- Pin for the folding linkage that moves a vacuum gate valve's gate. Five joints use it: 2,000 a year.
- Datum: one outer face of the joint. Each joint is 13.0 mm thick, with 4 mm holes right through.
- Four joints have a 2.4 mm eye of 17-4PH on each outside and a 304 part between. That is 8 mm thick with 0.1 mm of play on both sides, or in one joint an 8.2 mm spacer. The fifth is a 304 fork round a 4 mm tongue.
- Room: at the tightest joint a wall stands 2.5 mm beyond the far face. The recesses round the eyes are 10 mm wide.
- Load: 1,270 N, if the linkage jams as it starts to close, with 8.3 bar on its 40 mm piston (1,040 N / cos 35°).
- Motion: up to 140° of turn, 250,000 cycles.
- 1e-8 mbar, 150 °C bakes; a thin PFPE film is the only lubricant allowed.
- Fitted by hand, and removable.

Bending decides the material. With 1,270 N on the 8 mm middle part and half of it at each outer eye, the moment is 635 × 3.3 = 2,100 N·mm. In a 3.97 mm pin that makes 2,100 / (π × 3.97³ / 32) = 340 MPa. Annealed 304 yields at about 205 MPa and would bend; aged 17-4PH stands over 700. It is also harder than the 304 eyes, so it is less likely to gall in them under a thin film.

I turn the pin complete from bar. A head 6 mm across and 1 mm thick stops it on one side, and an E-ring on the other, so it comes out without pressing or drilling. The ring's groove is 3.2 mm across and starts 13.3 mm from the head, which leaves 0.3 mm of end play.

The tail ends 1 mm past the groove. That is 1.95 mm beyond the joint, so it clears the wall by 0.55 mm. The 0.03 mm of running clearance is taken off the pin, and the holes stay at 4 mm.

The part in OpenSCAD (millimetres):

```openscad
// Link pin.

$fn = 96;

link_t = 8;
upper_eye_t = 2.4;
play = 0.1;          // beside links
end_play = 0.3;      // under E-rings
fit = 0.03;          // running clearance, off the shaft
link_pin = 4;
pin_head = 1;
pin_tail = 1;
clip_root = 3.2;     // DIN 6799 groove
clip_groove = 0.65;
link_grip = link_t + 2 * play + 2 * upper_eye_t;

// A headed pin from under its head, grooved for a DIN 6799 ring.
module pin(d, grip, root_d) {
    r = (d - fit) / 2;
    root = root_d / 2;
    ring = grip + end_play;
    end = ring + clip_groove + pin_tail;

    rotate_extrude()
        polygon([
            [0, -pin_head],
            [d / 2 + 1, -pin_head],
            [d / 2 + 1, 0],
            [r, 0],
            [r, ring],
            [root, ring],
            [root, ring + clip_groove],
            [r, ring + clip_groove],
            [r, end - 0.2],
            [r - 0.2, end],
            [0, end]
        ]);
}

pin(link_pin, link_grip, clip_root);
```
